This part stands on a turntable's deck and carries the whole tonearm. Datum: the arm's upright axis at deck level, y to the rear, z up.

- Shaft in two 13 x 5 mm ball bearings; the yoke above it starts at z = 24.8.
- A pocket in the deck, 12 mm deep, leaves room below z = 0 from x = -17 to 24 and y = -34 to 16, and on to x = 40 under the dial.
- Three 2.9 mm tapping screws from below at 35 mm radius, at 90°, 210° and 330°.
- Cueing piston, 3.9 mm, at (0, -29), 5 mm stroke; its cam's 4 mm axle along x at y = -25, z = -2, fitted from below; lever at x = 18.5, turning 65°.
- A 9 mm spring round the piston presses it down. A plate under the cam's axle keeps it in, on two 2.9 mm tapping screws at (±9, -17.5).
- Guide bush for the cueing bar, 3.5 mm, at (-22.9, -30.3).
- Arm-rest post at (0, -43.5): 5 mm round, two flats 4 mm apart.
- Dial stem, 7.5 mm, at (29, 3.5), turning 60° either way.
- Swing ends 50° inward and 2° outward, against a 5.5 mm lug on the shaft.

The latch on the rest puts in about 10 N. It is in full view; 20,000 a year.

So many seats at fixed places, under light loads, call for one moulding. I use ABS, painted silver with the seats masked.

The body is a shell with 2 mm walls, 91 mm across at the deck and 19 mm high. A tongue runs forward to a pillar that holds the rest's post in a flatted socket 8 mm deep. Pods carry the dial and the bar's guide; a shallow recess beside the guide thins its pod's roof to 1.2 mm.

In the middle a tube rises to 23.5 mm, 1.3 mm below the yoke. The bearings sit at its two ends, 18.5 mm apart between centres, which steadies the arm best. Their seats are 13.1 mm across, so the races are bonded, not pressed.

The piston needs a better bore than moulding gives, so it is reamed to 4 mm over 11.7 mm. The cam's saddles open downward, to let the axle in from below. Two angled ribs inside stop the shaft's lug, and a raised block on top stops the dial. Bosses are cored to keep the walls even.

The part in CadQuery (millimetres):

```python
"""Arm base."""

from math import atan2, cos, degrees, hypot, radians, sin, tan
import cadquery as cq

BASE_R, BASE_RIM, BASE_TOP_R, BASE_H, BASE_WALL, BASE_BOSS = 45.5, 4, 23.5, 19, 2, 23.5
REST_Y, REST_BOSS, DIAL_AT = -43.5, 19.5, (29, 3.5)
BASE_SCREWS_R, BASE_SCREWS_WAY, RACE_SEAT = 35, (90, 210, 330), 13.1
DIAL_BOSS = 2
DIAL_STOP = 20
DIAL_INDEX = 225
SWING, LUG_W, LUG_L = (-50, 2), 5.5, 13  # at 50° inward the stylus is 44 from the record's centre
BAR_R = 38
GUIDE_WAY = 233
PISTON_Y = -29
PISTON_BOSS = 22.5
CAM_Y, CAM_Z, CAM_R, CAM_NOSE, CAM_LAG, SADDLE_X = -25, -2, 10, 1.5, 10, 9
LEVER_X = 18.5
LEVER_DOWN = 40
LEVER_SLOT = (-38.45, -17.05)
PLATE_SCREWS = [(-SADDLE_X, -17.5), (SADDLE_X, -17.5)]
PISTON_FOOT = CAM_Z + CAM_R * sin(radians(LEVER_DOWN - CAM_LAG)) + CAM_NOSE
LIFT = CAM_Z + CAM_R + CAM_NOSE - PISTON_FOOT
LIFT_SEAT, PISTON_GUIDE = 16, PISTON_FOOT + LIFT + 1.3  # upper seat of the lift spring, foot of the piston's bore
REST_T = 4


def polar(r, angle, at=(0, 0)):
    return at[0] + r * cos(radians(angle)), at[1] + r * sin(radians(angle))


def lean(height, angle):
    return height * tan(radians(angle))


def turned(profile):
    """A round body from its (radius, z) outline."""
    return cq.Workplane("XZ").polyline(profile).close().revolve(360, (0, 0, 0), (0, 1, 0))


def peg(d, z0, z1, draft=0):
    """A round post or core pin, d across at z0 and narrowing toward z1."""
    return turned([(0, z0), (d / 2, z0), (d / 2 - lean(abs(z1 - z0), draft), z1), (0, z1)])


def sector(r0, r1, a0, a1, origin=(0, 0, 0)):
    wedge = [(0, 0), *[polar(3 * r1, a0 + (a1 - a0) * k / 2) for k in range(3)], (0, 0)]
    outline = cq.Sketch().circle(r1).circle(r0, mode="s").polygon(wedge, mode="i")
    return cq.Workplane("XY", origin=origin).placeSketch(outline)


BASE_SCREWS = [polar(BASE_SCREWS_R, a) for a in BASE_SCREWS_WAY]
GUIDE_AT = polar(BAR_R, GUIDE_WAY)


def base_form(inset):
    """The arm base as a solid, less inset all round."""
    # the tongue, which ends in the pillar of the arm rest
    top = BASE_H + 1 - inset
    tongue = (
        cq.Workplane("XY")
        .polyline([(inset - 19, 0), (inset - 13.3, REST_Y), (13.3 - inset, REST_Y), (19 - inset, 0)])
        .close()
        .extrude(top, taper=8)
        .union(peg(2 * (19 - inset), 0, top, 8))
    )
    above = cq.Workplane(cq.Plane((0, -22, top), (1, 0, 0), (0, -0.16, 1))).rect(100, 100).extrude(30)
    pillar = peg(22.8 - 2 * inset, 0, BASE_H - 2 - inset, 3.5).faces(">Z").edges().fillet(1.5)
    body = turned([(0, 0), (BASE_R - inset, 0), (BASE_R - 0.2 - inset, BASE_RIM - inset / 2), (BASE_TOP_R - inset / 3, BASE_H - inset), (0, BASE_H - inset)])
    # pod of the anti-skate dial
    width = 21.5 - 2 * inset
    dial_pod = (
        cq.Workplane("XY")
        .pushPoints([(DIAL_AT[0] / 2, DIAL_AT[1] / 2)])
        .slot2D(hypot(*DIAL_AT) + width, width, degrees(atan2(DIAL_AT[1], DIAL_AT[0])))
        .extrude(BASE_H - inset, taper=2)
        .faces(">Z")
        .edges()
        .fillet(1)
    )
    # pod of the lift bar's guide
    guide_pod = sector(33 + inset, 43 - inset, GUIDE_WAY - 7 + 1.5 * inset, 265).extrude(BASE_H - 0.5 - inset, taper=1.5)
    return (
        tongue.cut(above)
        .union(pillar.translate((0, REST_Y, 0)))
        .union(body)
        .union(dial_pod)
        .union(guide_pod)
    )


STEM = (2.8, 5)

axle = CAM_Z - 2.1
inside = peg(17.6, BASE_H, 0, 1)  # tube of the two ball bearings
for x, y in BASE_SCREWS:
    inside = inside.union(peg(6.6, 14, 0, 1).translate((x, y, 0)))
inside = (
    inside.union(peg(11.6, BASE_H, DIAL_BOSS, 0.6).translate((*DIAL_AT, 0)))
    .union(peg(8.6, BASE_H, 10, 1).translate((0, REST_Y, 0)))
    .union(peg(10.5, BASE_H, LIFT_SEAT).translate((0, PISTON_Y, 0)))
    .union(peg(7, BASE_H, PISTON_GUIDE, 1).translate((0, PISTON_Y, 0)))
)
for end, side in zip(SWING, (1, -1)):  # angle ribs that end the swing
    for w, l in ((2.4, 6), (8, 2.6)):
        leg = (
            cq.Workplane("XY", origin=(0, 0, BASE_H))
            .pushPoints([(side * (LUG_W / 2 - 0.25 + w / 2), LUG_L - l / 2)])
            .rect(w, l)
            .extrude(-3.5 - BASE_H, taper=0.7)
        )
        inside = inside.union(leg.rotate((0, 0, 0), (0, 0, 1), end))
for x, y in PLATE_SCREWS:  # saddles of the cam, with bosses for their plate
    saddle = (
        cq.Workplane("XY", origin=(x, y - 12.5 / 2, BASE_H))
        .rect(2.2, 12.5)
        .extrude(axle - BASE_H, taper=0.6)
    )
    inside = inside.union(saddle).union(peg(2 * 3.1, BASE_H, axle, 0.6).translate((x, y, 0)))
room = base_form(1).union(cq.Workplane("XY").circle(BASE_R).extrude(-10))
inside = inside.intersect(room)

base = base_form(0).cut(base_form(BASE_WALL)).union(inside).union(peg(18, BASE_H, BASE_BOSS, 2))
for floor, way in ((5, -1), (BASE_BOSS - 5, 1)):  # the 686 bearings are bonded against these floors
    base = base.cut(turned([(0, floor), (RACE_SEAT / 2, floor), (RACE_SEAT / 2, floor + 2.6 * way), (RACE_SEAT / 2 + 0.15, floor + 5 * way), (0, floor + 5 * way)]))
base = base.cut(peg(11.8, 5, BASE_BOSS - 5, 1))

base = base.union(peg(8, LIFT_SEAT + 1, PISTON_BOSS, 2).translate((0, PISTON_Y, 0)))
base = base.cut(cq.Workplane("XY", origin=(0, PISTON_Y, 0)).circle(2).extrude(50, both=True))

rest = turned([(0, 16), (4.5, 16), (4.3, REST_BOSS - 1), (3.4, REST_BOSS - 1), (3.3, REST_BOSS), (0, REST_BOSS)])
base = base.union(rest.translate((0, REST_Y, 0)))
# socket of the arm rest's post: round, with two flats
socket = (
    cq.Workplane("XY", origin=(0, 0, REST_BOSS))
    .rect(6, REST_T + 2 * 0.1)
    .extrude(-8, taper=0.6)
    .intersect(peg(2 * (2.5 + 0.1), REST_BOSS, REST_BOSS - 8, 0.6))
)
base = base.cut(socket.translate((0, REST_Y, 0)))

base = base.cut(sector(35, 41, GUIDE_WAY + 3, 251, (0, 0, BASE_H)).extrude(-1.3))
base = base.union(peg(6, BASE_H - 2, BASE_H + 0.5, 2).translate((*GUIDE_AT, 0)))
base = base.cut(peg(3.6, 15, BASE_H + 1).translate((*GUIDE_AT, 0)))

base = base.cut(peg(7.9, BASE_H, 0, 0.55).translate((*DIAL_AT, 0)))
index = (  # index of the dial
    cq.Workplane("XY")
    .box(2, 0.6, 0.6)
    .translate((11, 0, BASE_H))
    .rotate((0, 0, 0), (0, 0, 1), DIAL_INDEX)
    .translate((*DIAL_AT, 0))
)
base = base.cut(index)
# stops the dial
base = base.union(sector(4.3, 6.8, 90 - DIAL_STOP, 90 + DIAL_STOP, (*DIAL_AT, BASE_H)).extrude(2))

for x, y in BASE_SCREWS:
    base = base.cut(peg(2.45, 0, 7.5, 0.7).translate((x, y, 0)))
for x, y in PLATE_SCREWS:
    base = base.cut(peg(2.4, axle, 13, 0.6).translate((x, y, 0)))
base = base.cut(
    cq.Workplane("YZ")
    .pushPoints([(CAM_Y, CAM_Z - 2)])
    .slot2D(4 + 4.2, 4.2, 90)
    .extrude(SADDLE_X + 2, both=True)
)
base = base.cut(
    cq.Workplane("XY", origin=(LEVER_X, sum(LEVER_SLOT) / 2, BASE_H))
    .rect(STEM[0] + 0.6, LEVER_SLOT[1] - LEVER_SLOT[0])
    .extrude(-BASE_H, taper=0.6)
)

result = base
```
